Carries a patient's feet on a self-driving wheelchair and folds up by 90 degrees. Datum: hinge axis, mid-width (mm).
- Two hinge leaves, 169 out, lie under the plate, 6 above the axis, and reach 66 ahead. M6 screws come up through them, 19 to each side, 26 and 58 ahead.
- Fixed brackets, 48 wide, stand at the hinges: round knuckles of radius 9 about the axis, and behind them flat tops 5 above it. The folded plate must clear them.
- Two rocking stop pedals, 150 x 207, centred 164 out and 117 ahead, undersides at 20. Heel stops land at 18. Pivot blocks (135 ahead), switches and downward-looking sensors stand at 10, springs at 8.5.
- Two cameras, 14 x 50 x 10, hang below at 42 out, 120 ahead, on M3.
- Load: 540 N on each pedal, or 1080 N on the plate itself at mid-width, 90 ahead.
- Wet shoes, daily wiping.
- 60 a year.

The pedals need floors at two heights, and the cameras a pocket from below. One plate milled from 6061 on both sides does all this: 500 x 264 x 18 mm.

Each pedal lies in a trough. Its heel floor is 12 mm thick, which gives the hinge screws 12 mm of thread. The toe floor is 4 mm thick and leaves room for switch, spring and sensor. With 540 N at the pedal's middle, the plate pries about the leaf's front edge: 540 x 51 / 40 = 0.7 kN on two M6, which is light.

Between the troughs the plate is hollowed from below to a 3 mm skin, with a 6 mm web in the middle. A thicker rib stays across each hollow for the camera's threads, and the camera hangs inside the plate's depth. Under 1080 N at mid-width, 90 mm ahead, the web spans 246 mm: 1080 x 84 x 162 / 246 = 60 N m, which is 184 MPa in its 6 x 18 mm section even without the skin's help. 6061-T6 yields at 240 MPa. Only the hinges, 338 mm apart, hold the plate, so the rims must carry the web's ends across to them: 711 x 338 / 4 = 60 N m at the rear, about 125 MPa in 10 x 18 mm with rounded edges, and 369 x 338 / 4 = 31 N m in front, about 80 MPa in 8 x 18 mm. From the front rim 185 N a side runs back past the trough to the leaf: 185 x 190 = 35 N m, about 70 MPa in the trough's 10 x 18 mm outer wall alone.

Notches 52 mm wide run to 10 mm ahead of the axis, so the folded plate clears the brackets' flat tops by 5 mm. The notch's lower edge turns at √(10² + 6²) = 11.7 mm from the axis and clears the knuckles by 2.7 mm. Two 9 mm holes drain each trough; a third is the sensor's window.

The model, in build123d:

```python
"""Footplate."""

import math
from build123d import *

BRACKET_X = 169
BRACKET_HALF = 24
PLATE_HALF, PLATE_FRONT, PLATE_REAR, PLATE_LOW, PLATE_TOP, PLATE_NOTCH = 250, -260, 4, 6, 24, -10  # from the hinge
PLATE_LOW_EDGE, PLATE_TOP_EDGE = 5, 2
PEDAL_X = 164
PEDAL_W = 150
PEDAL_FRONT = -221
PEDAL_REAR = -14
PEDAL_PIN = (-135, 25)
HEEL_FLOOR = 18
TOE_FLOOR = 10
PEDAL_SCREWS = [(-16, -8), (16, 8)]
HINGE_SCREWS = [(x, y) for x in (-19, 19) for y in (-58, -26)]
SPRING_AT = (42, -201)
SPRING_D = 16
SWITCH_AT = (-32, -198)
DROP_AT, DROP_PITCH, TROUGH_DRAINS = (9, -196), 26, [(x, -208) for x in (-62, 62)]
CAMERA, CAMERA_AT, CAMERA_Z, CAMERA_PITCH, CAMERA_LEAD_Y = (14, 50, 10), (42, -120), 17, 42, -100  # in the plate's underside, they look ahead under its front edge
PITCH = {2.5: 0.45, 3: 0.5, 4: 0.7, 5: 0.8, 6: 1, 8: 1.25, 10: 1.5, 16: 1}  # ISO metric coarse; M16 fine
CLEAR = {3: 3.4, 4: 4.5, 5: 5.5, 6: 6.6, 8: 9}  # ISO 273 medium
CUT = Mode.SUBTRACT


def sin(a):
    return math.sin(math.radians(a))


def cos(a):
    return math.cos(math.radians(a))


def tan(a):
    return math.tan(math.radians(a))


def polar(r, a, about=(0, 0)):
    return (about[0] + r * cos(a), about[1] + r * sin(a))


def outline(*corners):
    """A face through corners (x, y) or (x, y, radius)."""
    points, arcs = [Vector(c[0], c[1]) for c in corners], []
    for k, (c, p) in enumerate(zip(corners, points)):
        a, b = (points[k - 1] - p).normalized(), (points[(k + 1) % len(points)] - p).normalized()
        r, half = (c[2] if len(c) > 2 else 0), a.get_angle(b) / 2
        arcs.append((p + a * (r / tan(half)), p + (a + b).normalized() * (r / sin(half) - r), p + b * (r / tan(half))) if r else (p, None, p))
    edges = []
    for (start, mid, end), following in zip(arcs, arcs[1:] + arcs[:1]):
        edges += [Edge.make_three_point_arc(start, mid, end)] if mid is not None else []
        edges += [Edge.make_line(end, following[0])] if (following[0] - end).length > 1e-6 else []
    return upward(Face(Wire(edges)))


def upward(face):
    return face if face.normal_at().Z > 0 else -face


def oblong(x0, x1, y0, y1, r=0):
    return outline((x0, y0, r), (x1, y0, r), (x1, y1, r), (x0, y1, r))


def disc(r, at=(0, 0)):
    return Face(Wire.make_circle(r, Plane((at[0], at[1], 0))))


def hull(*circles):
    """The face inside a belt round circles (x, y, r), taken anticlockwise."""
    pairs = list(zip(circles, circles[1:] + circles[:1]))
    ways = [math.degrees(math.atan2(b[1] - a[1], b[0] - a[0]) - math.acos((a[2] - b[2]) / math.dist(a[:2], b[:2]))) for a, b in pairs]
    edges = []
    for (a, b), before, way in zip(pairs, ways[-1:] + ways, ways):
        edges += [Edge.make_three_point_arc(*(polar(a[2], before + f * ((way - before) % 360), a) for f in (0, 0.5, 1))), Edge.make_line(polar(a[2], way, a), polar(b[2], way, b))]
    return upward(Face(Wire(edges)))


def stadium(a, b, r):
    return hull((*a, r), (*b, r))


def pad(sketch, a, b, plane=Plane.XY, mode=Mode.ADD):
    extrude([f.moved(plane.offset(a).location) for f in sketch.faces()], amount=b - a, dir=plane.z_dir, mode=mode)


def pocket(sketch, a, b, plane=Plane.XY):
    pad(sketch, a, b, plane, CUT)


def holes(points, d, a, b, plane=Plane.XY):
    """Holes of diameter d from a to b along the plane's normal."""
    extrude([disc(d / 2, p).moved(plane.offset(a).location) for p in points], amount=b - a, dir=plane.z_dir, mode=CUT)


def tapped(points, m, a, b, plane=Plane.XY):
    """Blind threads from a to b, with the tapping drill's run-on."""
    holes(points, m, a, b, plane)
    holes(points, round(m - PITCH[m] + 0.001, 1), b, b + math.copysign(2 * PITCH[m], b - a), plane)


def countersunk(points, m, a, b, plane=Plane.XY, sink=0):
    """Clearance holes from a to b, countersunk at a for ISO 10642 heads that lie sink under the face."""
    holes(points, CLEAR[m], a, b, plane)
    way, r = math.copysign(1, b - a), 1.12 * m + 0.1 + sink
    add([Solid.make_cone(r, 1, r - 1, Plane(plane.from_local_coords((*p, a)), z_dir=plane.z_dir * way)) for p in points], mode=CUT)


SIDES = (1, -1)


def both(points):
    return [(s * x, y) for x, y in points for s in SIDES]


HINGE_BOLTS = [(s * BRACKET_X + x, y) for s in SIDES for x, y in HINGE_SCREWS]
SWITCH_SCREWS = [(s * PEDAL_X + SWITCH_AT[0] + x, SWITCH_AT[1]) for s in SIDES for x in (-14, 14)]
PEDAL_BOLTS = [(s * PEDAL_X + x, PEDAL_PIN[0] + y) for s in SIDES for x, y in PEDAL_SCREWS]
DROP_SCREWS = [(s * PEDAL_X + DROP_AT[0] + x * DROP_PITCH / 2, DROP_AT[1]) for s in SIDES for x in SIDES]
CAMERA_SCREWS = both([(CAMERA_AT[0] + s * CAMERA_PITCH / 2, CAMERA_AT[1]) for s in SIDES])
PEDAL_LEAD_X, HOLLOW_X = BRACKET_X - 38, PEDAL_X - PEDAL_W / 2 - 7


def plate_outline():
    return outline((PLATE_HALF, PLATE_FRONT, 50), (PLATE_HALF, PLATE_REAR, 28), (-PLATE_HALF, PLATE_REAR, 28), (-PLATE_HALF, PLATE_FRONT, 50))


notch = BRACKET_HALF + 2
with BuildPart() as plate:
    pad(plate_outline(), PLATE_LOW, PLATE_TOP)
    fillet(plate.edges().group_by(Axis.Z)[0], PLATE_LOW_EDGE)
    fillet(plate.edges().group_by(Axis.Z)[-1], PLATE_TOP_EDGE)
    for s in SIDES:
        pocket(oblong(s * BRACKET_X - notch, s * BRACKET_X + notch, PLATE_NOTCH, PLATE_REAR + 10, 3.2), PLATE_LOW, PLATE_TOP)
        near, far = s * (PEDAL_X - PEDAL_W / 2 - 1), s * (PEDAL_X + PEDAL_W / 2 + 1)
        pocket(oblong(near, far, PEDAL_FRONT - 1, PEDAL_REAR + 1, 21), HEEL_FLOOR, PLATE_TOP)
        pocket(oblong(near, far, PEDAL_FRONT - 1, -70, 21), TOE_FLOOR, PLATE_TOP)
        pocket(stadium((s * PEDAL_LEAD_X, -80), (s * PEDAL_LEAD_X, 10), 3.5), HEEL_FLOOR - 5, PLATE_TOP)  # the pedal's cable
        holes([(s * PEDAL_X + SPRING_AT[0], SPRING_AT[1])], SPRING_D + 0.5, TOE_FLOOR - 1.5, TOE_FLOOR)
        holes([(s * PEDAL_X + x, y) for x, y in (DROP_AT, *TROUGH_DRAINS)], 9, PLATE_LOW, TOE_FLOOR)  # the drop sensor's window, and drains
        pocket(oblong(s * 3, s * HOLLOW_X, PLATE_FRONT + 8, PLATE_REAR - 10, 12), PLATE_LOW, CAMERA_Z)
        for ends in ((PLATE_FRONT + 8, CAMERA_AT[1] - CAMERA[0] / 2), (CAMERA_AT[1] + CAMERA[0] / 2, PLATE_REAR - 10)):  # a rib stays for the camera
            pocket(oblong(s * 3, s * HOLLOW_X, *ends, 12), CAMERA_Z, PLATE_TOP - 3)
        pocket(stadium((s * (HOLLOW_X - 6), CAMERA_LEAD_Y), (s * (HOLLOW_X + 13), CAMERA_LEAD_Y), 3.5), PLATE_LOW, TOE_FLOOR + 4)  # its cable's way into the pedal's trough
    tapped(CAMERA_SCREWS, 3, CAMERA_Z, CAMERA_Z + 4)
    holes(HINGE_BOLTS, 6, PLATE_LOW, PLATE_TOP)
    countersunk(PEDAL_BOLTS, 5, PLATE_LOW, TOE_FLOOR)
    holes(SWITCH_SCREWS + DROP_SCREWS, 3, PLATE_LOW, TOE_FLOOR)

result = plate.part
```
